A column is needed, 200 a year, to carry the screen of a rental load carrier and hide its cables; staff pull at the head, 1,246 mm above the floor, with 400 N fore or aft. With the floor and the machine's middle as datum, two 10 mm steel brackets at ±37.5 mm enter from behind between 225 and 256 mm up and rise inside to 440 mm, 37.7 mm deep. They have M5 threads in front at 243 and 290 mm and behind at 275, 350 and 425 mm. The head's steel stays, also at ±37.5 mm, have M5 threads in front at 988 mm, and its casing starts at 1,008 mm. A camera 47 mm deep sits inside at 896 mm, looking forward, with two M3 threads at ±18 mm in its back. The load deck leaves a notch 172 mm wide.

A closed tube is stiff, hides the cables and has one section all the way up, so it is a length of 6063 extrusion, 784 mm long. It is 152 × 54 mm with 3 mm walls, flat behind and bowed in front. Its 48 mm of inner depth takes the camera.

Just above the brackets the pull gives 400 N × 0.806 m = 322 N·m. On 100 mm of the front and rear walls, 48 mm apart, that is about 22 MPa, and an estimated 60 beside the screws, against 170 for the alloy.

The head's stays are screwed to both walls, since the front wall alone would be too weak. Each stay would hang there on one screw, 20 mm below the tube's top edge. About that screw a forward pull gives 400 N × 0.258 m = 103 N·m, or 52 N·m on each pad of 16 × 7 mm. That is an estimated 390 MPa if the pad takes it alone, against 170, and the 3 mm wall beside it helps too little to rely on. So the rear wall too has two countersunk 5.5 mm holes at ±37.5 mm, 988 mm up. The stays' designer is asked to make them 37.7 mm deep there instead of 36, with M5 threads behind to match. The front and rear walls, 38 mm apart inside the pads, then take the moment as 2.7 kN up and down, 1.4 kN on each screw. On a rear pad of 16 × 5 mm, 2.5 mm off its middle, that is an estimated 70 MPa, against 170.

Screw heads would cut through a 3 mm wall, so the die adds flat pads inside at ±37.5 mm. The rear wall is 5 mm thick there. The lowest front screws are counterbored and the others countersunk.

A notch 100 mm wide and 32.5 mm high in the rear wall lets the brackets in. All machining is done from the front and from the back.

CAD program (CadQuery, mm):

```python
"""Mast."""

import math
import cadquery as cq

MAST_W, MAST_FRONT, MAST_BACK, MAST_BOW, MAST_R, MAST_T = 152, -378, -324, 180, 25, 3
MAST_Z, MAST_TOP, MAST_SCREW_X, MAST_PAD_Y = 224, 1008, 37.5, -367
MAST_BOLT_Z, MAST_SCREW_ZS, MAST_BOLT_SEAT, MAST_SCREW_SEAT = 243, (290, 988), -369.5, -372.5
MAST_EYE_Z, MAST_EYE_D, MAST_EYE_SCREW_X = 896, 15, 18
CHEEK_ARM_TOP = 256
MAST_NOTCH_W = 100
MAST_REAR_PAD_Y, MAST_REAR_SCREW_ZS = -329, (275, 350, 425, 988)  # the top pair holds the head's stays
MAST_NOTCH_H = CHEEK_ARM_TOP + 0.5 - MAST_Z
EDGE_BREAK = 0.3  # brushed off the cut edges that a hand can meet, before the coat
CLEAR = {3: 3.4, 4: 4.5, 5: 5.5, 6: 6.6, 8: 9}
SIDES = (1, -1)  # the robot's left, then its right

# front points are (x, z), rear points are (z, x)
MAST_BOLTS = [(side * MAST_SCREW_X, MAST_BOLT_Z) for side in SIDES]
MAST_SCREWS = [(side * MAST_SCREW_X, z) for z in MAST_SCREW_ZS for side in SIDES]
MAST_REAR_SCREWS = [(z, side * MAST_SCREW_X) for z in MAST_REAR_SCREW_ZS for side in SIDES]
MAST_EYE_SCREWS = [(MAST_EYE_Z, side * MAST_EYE_SCREW_X) for side in SIDES]


def mast_outline(wall=0):
    """The mast's section: bowed in front and flat behind."""
    half, bow, front, back = MAST_W / 2 - wall, MAST_BOW - wall, MAST_FRONT + wall, MAST_BACK - wall
    edge = front + bow - math.sqrt(bow**2 - half**2)
    return (
        cq.Sketch()
        .arc((-half, edge), (0, front), (half, edge))
        .segment((half, edge), (half, back))
        .segment((half, back), (-half, back))
        .segment((-half, back), (-half, edge))
        .assemble()
        .reset()
        .vertices("<Y")
        .fillet(MAST_R - wall)
        .reset()
        .vertices(">Y")
        .fillet(3.5 - wall)
        .reset()
    )


def mast_bore():
    base = cq.Workplane("XY", origin=(0, 0, MAST_Z))
    pads = (
        base.pushPoints([(side * MAST_SCREW_X, y) for y in (MAST_PAD_Y - 10, MAST_REAR_PAD_Y + 10) for side in SIDES])
        .rect(16, 20)
        .extrude(MAST_TOP - MAST_Z)
        .edges("|Z")
        .fillet(1)
    )  # flat pads under the screws
    bore = cq.Workplane("XY", origin=(0, 0, MAST_Z)).placeSketch(mast_outline(MAST_T)).extrude(MAST_TOP - MAST_Z)
    return bore.cut(pads)


MAST_COUNTERBORE, MAST_COUNTERSINK = 12, 11.2

mast = (
    cq.Workplane("XY", origin=(0, 0, MAST_Z))
    .placeSketch(mast_outline())
    .extrude(MAST_TOP - MAST_Z)
    .cut(mast_bore())
)

# its top edge stands 0.5 clear of the brackets, so that the screws set the mast's height
notch = (
    cq.Workplane("ZX", origin=(0, MAST_BACK, MAST_Z))
    .rect(2 * MAST_NOTCH_H, MAST_NOTCH_W)
    .extrude(MAST_REAR_PAD_Y - MAST_BACK - 1)
    .edges("|Y")
    .fillet(5.5)
)
mast = mast.cut(notch)

back, top = mast.faces(">Y").val(), mast.faces(">Z").val()
rims = mast.edges("<Z").vals() + top.outerWire().Edges()
rims += [e for e in back.Edges() if MAST_Z + 0.01 < e.Center().z < CHEEK_ARM_TOP + 1]
mast = mast.newObject(rims).chamfer(EDGE_BREAK)

mast = (
    mast.copyWorkplane(cq.Workplane("XZ", origin=(0, MAST_BOLT_SEAT - 8, 0)))
    .pushPoints(MAST_BOLTS)
    .cboreHole(CLEAR[5], MAST_COUNTERBORE, 8, 14)
    .copyWorkplane(cq.Workplane("XZ", origin=(0, MAST_SCREW_SEAT - 4, 0)))
    .pushPoints(MAST_SCREWS)
    .cskHole(CLEAR[5], MAST_COUNTERSINK + 8, 90, 12)
    .copyWorkplane(cq.Workplane("ZX", origin=(0, MAST_BACK - 0.02 + 4, 0)))
    .pushPoints(MAST_REAR_SCREWS)
    .cskHole(CLEAR[5], MAST_COUNTERSINK + 8, 90, 12)
    .copyWorkplane(cq.Workplane("XZ", origin=(0, MAST_FRONT, 0)))
    .pushPoints([(0, MAST_EYE_Z)])
    .hole(MAST_EYE_D, 6)
    .copyWorkplane(cq.Workplane("ZX", origin=(0, MAST_BACK, 0)))
    .pushPoints(MAST_EYE_SCREWS)
    .hole(CLEAR[3], 5)
)

result = mast
```
